A gear motor that carries a robot's wheel directly on its shaft needs a mount on the outer face of a 15 mm square slotted rail. Take the shaft as datum: the rail's top is 14 mm below it, its underside 29 mm, and the M3 slot's middle 21.5 mm. The gearbox, 37 mm across, sits behind the rail's outer plane with its centre 7 mm above the shaft. Its front has a 12 mm boss round the shaft and six M3 holes on a 31 mm circle about the gearbox's centre; screws may enter 3 mm at most. Some makes have the shaft midway between two holes, others in line with one, and both must fit. The wheel's back runs 5 mm outside the rail's face and its tread centre 15 mm outside. Wheel load reaches 150 N; torque, 1.7 N m. Twenty a year.

Rail face and gearbox front lie in one plane, so a flat plate joins them with no bend. It is laser-cut from 2 mm 5052-H32. With M3 x 5 screws, that thickness leaves exactly the 3 mm allowed in the gearbox, and plate plus button heads stay 1.3 mm clear of the wheel.

The foot is 60 mm wide and covers the rail's full height. Two screws in the slot, 44 mm apart, take the torque as 1.7 / 0.044 = 39 N each. Above the rail the outline narrows along tangents to a 21 mm radius round the gearbox.

A 12.3 mm hole clears the boss. Three holes serve each motor pattern, six in all, so one plate takes both makes and either side.

The wheel load bends the plate with 150 x 15 = 2,250 N mm. Even if all of it crossed the weakest line, through the shaft hole, 31 mm of metal would see 109 MPa, below the alloy's yield of about 190.

The part in CadQuery (millimetres):

```python
"""Motor plate. About the motor's shaft; +x is up."""

import math
import cadquery as cq

M3_CLEAR = 3.4
SHEET = 2
BAR = 15
GROUND = 22
RAIL_TOP = GROUND + BAR
LOW_Z = GROUND + BAR / 2
WHEEL_R = 51
GEARBOX_OFF = 7
MOTOR_BOSS_D = 12
MOTOR_RING = 31
MOTOR_HOLES, OTHER_MOTOR_HOLES = ([(GEARBOX_OFF + MOTOR_RING / 2 * math.cos(math.radians(a)), MOTOR_RING / 2 * math.sin(math.radians(a))) for a in range(first, 360, 60)] for first in (30, 0))
PLATE_W, PLATE_R, PLATE_SCREW_Y, PLATE_CORNER = 60, 21, 22, 3

foot, shoulder = GROUND - WHEEL_R, RAIL_TOP - WHEEL_R
reach = math.hypot(GEARBOX_OFF - shoulder, PLATE_W / 2)
tangent = math.atan2(PLATE_W / 2, shoulder - GEARBOX_OFF) - math.acos(PLATE_R / reach)
x, y = GEARBOX_OFF + PLATE_R * math.cos(tangent), PLATE_R * math.sin(tangent)
plate = (
    cq.Workplane("XY")
    .moveTo(x, y)
    .lineTo(shoulder, PLATE_W / 2)
    .lineTo(foot, PLATE_W / 2)
    .lineTo(foot, -PLATE_W / 2)
    .lineTo(shoulder, -PLATE_W / 2)
    .lineTo(x, -y)
    .threePointArc((GEARBOX_OFF + PLATE_R, 0), (x, y))
    .close()
    .extrude(SHEET)
    .edges("|Z")
    .filter(lambda e: e.Center().x < shoulder + 1)
    .fillet(PLATE_CORNER)
    .faces(">Z")
    .workplane(origin=(0, 0, 0))
    .hole(MOTOR_BOSS_D + 0.3)
    .faces(">Z")
    .workplane(origin=(0, 0, 0))
    .pushPoints([*MOTOR_HOLES[::2], *OTHER_MOTOR_HOLES[::2], *[(LOW_Z - WHEEL_R, s * PLATE_SCREW_Y) for s in (-1, 1)]])
    .hole(M3_CLEAR)
)

result = plate
```
